- Leads cooling air from a power tool's motor into the middle of its fan, and keeps air from slipping back round the blades.
- Datum: the motor axis and the flat foot of the motor's housing; distances downward.
- Air leaves the housing through windows between radii 20.5 and 32, at 0. Inside them the housing's bearing hub, 40 mm in diameter, reaches down to 14.
- Fan: 65 mm in diameter, blades from radius 17 to 32, tops at 15, up to 17,000 rpm. It must never be touched.
- Three housing posts end at 4 and three bosses of the bottom cover end at 6. They face each other at (−34, ±22) and (46, 0) from the axis, with a 4.2 mm screw through each pair.
- Warm air with concrete dust.
- Annual quantity: 20,000.

Air has to be taken from a wide ring of windows to a narrower fan inlet. I use a short tube with an inward flange at its lower end. The tube is about 63 mm inside and starts 0.2 mm below the housing's foot, so little spent air is drawn in there. The flange narrows the way to 49 mm, which leaves a ring 4.5 mm wide round the bearing hub, and lies 1.2 mm above the blades. It covers their outer part, where air would otherwise flow back.

The posts and bosses leave a 2 mm gap at each screw. Three ears 2 mm thick fill it, so the cover's own screws clamp the guide and it needs none of its own.

Glass-filled nylon, PA6-GF30, is stiff enough to keep the flange off the fan in warm air. The guide is moulded along its axis and parted at the ears. The tube's outside narrows slightly both ways from there, so that it releases.

The part in OpenSCAD (millimetres):

```openscad
// Air guide. Z runs up the motor axis, with the foot of the motor's housing at CAN_FOOT; FOOT_SCREWS are given with that axis at X = MOTOR_X.

$fn = 180;

MOTOR_X = 293;
CAN_FOOT = -196;
FAN_TOP = -211;
FOOT_SCREWS = [[259, -22], [259, 22], [339, 0]];
FOOT_SEAT = -200;
COVER_SEAT = -202;
AIR_GUIDE = [
    [CAN_FOOT - 0.2, 31.7],
    [CAN_FOOT - 0.2, 33.3],
    [FOOT_SEAT, 33.4],
    [COVER_SEAT, 33.4],
    [FAN_TOP + 1.2, 33.25],
    [FAN_TOP + 1.2, 24.5],
    [FAN_TOP + 3, 24.6],
    [FAN_TOP + 3, 31.45]
];

module guide() {
    rotate_extrude()
        polygon([for (p = AIR_GUIDE) [p[1], p[0]]]);
}

module ear(screw) {
    translate([0, 0, COVER_SEAT])
        linear_extrude(FOOT_SEAT - COVER_SEAT)
            difference() {
                hull()
                    for (reach = [0.8, 1])
                        translate(screw * reach) circle(d = 9);
                circle(r = 32.5);
                translate(screw) circle(r = 2.25);
            }
}

union() {
    guide();
    for (p = FOOT_SCREWS)
        ear(p - [MOTOR_X, 0]);
}
```
